A painted sheet-steel column rises and sinks through the roof of a control cabinet. Cardboard dust and small scraps must be kept from falling down the gap onto rails and electrics.

- Column: 400 × 290 mm outside; two opposite corners are rounded to 6.5 mm, the other two are welded square
- Motion: 600 mm stroke at 200 mm/s, all day
- Seat: a flat steel frame round the column, with an opening of 406 × 296 mm
- Height free above the frame: 13.5 mm, up to the cabinet's roof
- The column may stand a few tenths of a millimetre off centre, and its paint must not be scratched
- 200 a year

Felt suits a painted face that slides past all day: it gives where the column runs slightly off centre, and it catches dust without scratching. I cut it in one piece from 6 mm sheet, so there are no joints to open, and it fits under the roof with room to spare.

The opening is 399 × 289 mm, so the felt presses on the paint by 0.5 mm on each side. With the column 0.3 mm off centre, 0.2 mm of that is left on one side, and the felt still touches all round. An opening 0.2 mm clear on each side would let fine dust fall past, and with the column off centre its gap would grow to 0.5 mm. Two inside corners are sharp to suit the column's square ones. The two that meet its rounded ones have a radius of 6 mm: sharp ones would leave a gap of 2 mm there, which lets small scraps through as well.

With its round inside corners on one diagonal, the wiper fits either way round but not upside down, so its upper face is marked before it is glued.

Outside it measures 428 × 318 mm. About 11 mm of the strip lies on the frame, enough to glue it down, and the rest bridges the frame's 3 mm gap.

The model, in FreeCAD:

```python
"""Column wiper."""

import FreeCAD as App
import Part
from FreeCAD import Vector

COLUMN_L = 400
COLUMN_W = 290
COLUMN_CORNER = 6.5  # outside radius of two opposite corners; the other two are square
WIPER_T = 6
WIPER_W = 14
WIPER_PRESS = 0.5  # on the column's paint, on each side


def slab(w, h, z0, z1):
    """A block from z0 to z1, centred on the Z axis."""
    return Part.makeBox(w, h, z1 - z0, Vector(-w / 2, -h / 2, z0))


def upright_edges(shape):
    """The edges of a block that stand along Z."""
    return [e for e in shape.Edges if e.BoundBox.ZLength > WIPER_T / 2]


wiper = slab(COLUMN_L + 2 * WIPER_W, COLUMN_W + 2 * WIPER_W, 0, WIPER_T)
wiper = wiper.makeFillet(10, upright_edges(wiper))

opening = slab(COLUMN_L - 2 * WIPER_PRESS, COLUMN_W - 2 * WIPER_PRESS, 0, WIPER_T)
corners = [e for e in upright_edges(opening) if e.CenterOfMass.x * e.CenterOfMass.y > 0]
opening = opening.makeFillet(COLUMN_CORNER - WIPER_PRESS, corners)  # on one diagonal, so the upper face is marked

result = wiper.cut(opening)
Part.show(result)
```
